Each motor controller on a spraying drone has a red and green status lamp behind a window in its metal case. This part closes the window and shows the light to people standing around.

- It sits on a flat face; datum is the window's centre, x across and y along it.
- The window measures 7 x 22 mm.
- Two 2.9 mm tapping screws at y = ±21, with 5.5 mm heads, also hold the case down.
- Cooling fins 6 mm high begin at x = 10.9. The case ends at x = -7.5, and its top edge is rounded by 1.5 mm, so the flat stops at x = -6.
- The joint is bedded in sealant and must keep out rain, hosing and spray chemicals.
- The light should be seen from the side, past the fins.
- 160,000 a year.

It has to be clear and take knocks, so I mould it in polycarbonate, in a tool that is polished except for the hollow's core. Acrylic is as clear but more likely to crack under the screws.

A flat flange, 14 x 54 mm and 2 mm thick, lies on the sealant all round the window and takes both screws through 3.3 mm holes. It leaves nearly 4 mm to the first fin. On the other side it reaches 1 mm past the flat, over the case's rounded edge, where the sealant has to fill a gap of up to about 0.35 mm; 1.5 mm of flat is left there beside the hollow. In the middle rises a hollow dome, 13 x 34 mm at its foot. It is 8 mm high, so it stands 2 mm above the fins. Polished inside and out, though, it would send hardly any light sideways: only the 2 mm roof shows above the fins, and light that enters polycarbonate through the roof's flat underside stays within 39° of upright and can't leave level. So the core that forms the hollow is spark-eroded matt, about Ra 3 µm: the hollow scatters the light and the dome glows. Its ends stop at y = 17, more than 1 mm short of the screw heads.

The hollow follows the outside, so the walls and the top stay near 2 mm. That avoids sink marks, which would show in a clear part. The dome's sides slope by 5° inside and out, and let the polished faces and the matt hollow leave the tool without scratches, and its top edge is rounded.

CAD program (build123d, mm):

```python
"""Lamp lens."""

from build123d import *

DRAFT = 1.5
ESC_LAMP = -55
ESC_SCREWS = [(x, y) for x in (ESC_LAMP, -ESC_LAMP) for y in (-21, 21)]


def outline(corners, r=0):
    if sum(a[0] * b[1] - a[1] * b[0] for a, b in zip(corners, [*corners[1:], corners[0]])) < 0:
        corners = corners[::-1]
    face = Face(Wire.make_polygon([(x, y, 0) for x, y in corners]))
    return face.fillet_2d(r, face.vertices()) if r else face


def oblong(w, h, r=0, x=0, y=0):
    return outline([(x - w / 2, y - h / 2), (x + w / 2, y - h / 2), (x + w / 2, y + h / 2), (x - w / 2, y + h / 2)], r)


def disc(d, x=0, y=0):
    return Face(Wire.make_circle(d / 2, Plane((x, y, 0))))


def pad(sketch, z0, z1, draft=0, on=Plane.XY, mode=Mode.ADD):
    """Extrudes a sketch from height z0, where it has its size, to z1."""
    faces = [on.offset(z0) * (f if z1 > z0 else -f) for f in (sketch if isinstance(sketch, list) else [sketch])]
    return extrude(faces, abs(z1 - z0), taper=draft, mode=mode)


def pocket(sketch, z0, z1, draft=0, on=Plane.XY):
    return pad(sketch, z0, z1, draft, on, Mode.SUBTRACT)


with BuildPart() as lens:
    pad(oblong(14, 54, 5), 0, 2, DRAFT)
    pad(oblong(13, 34, 4), 1, 8, 5)
    fillet(lens.edges().group_by(Axis.Z)[-1], 2.5)
    pocket(oblong(9, 30, 2), 0, 6, 5)  # its core is spark-eroded matt, about Ra 3, to scatter the light sideways
    pocket([disc(3.3, 0, y) for _, y in ESC_SCREWS[:2]], -1, 3)

result = lens.part
```
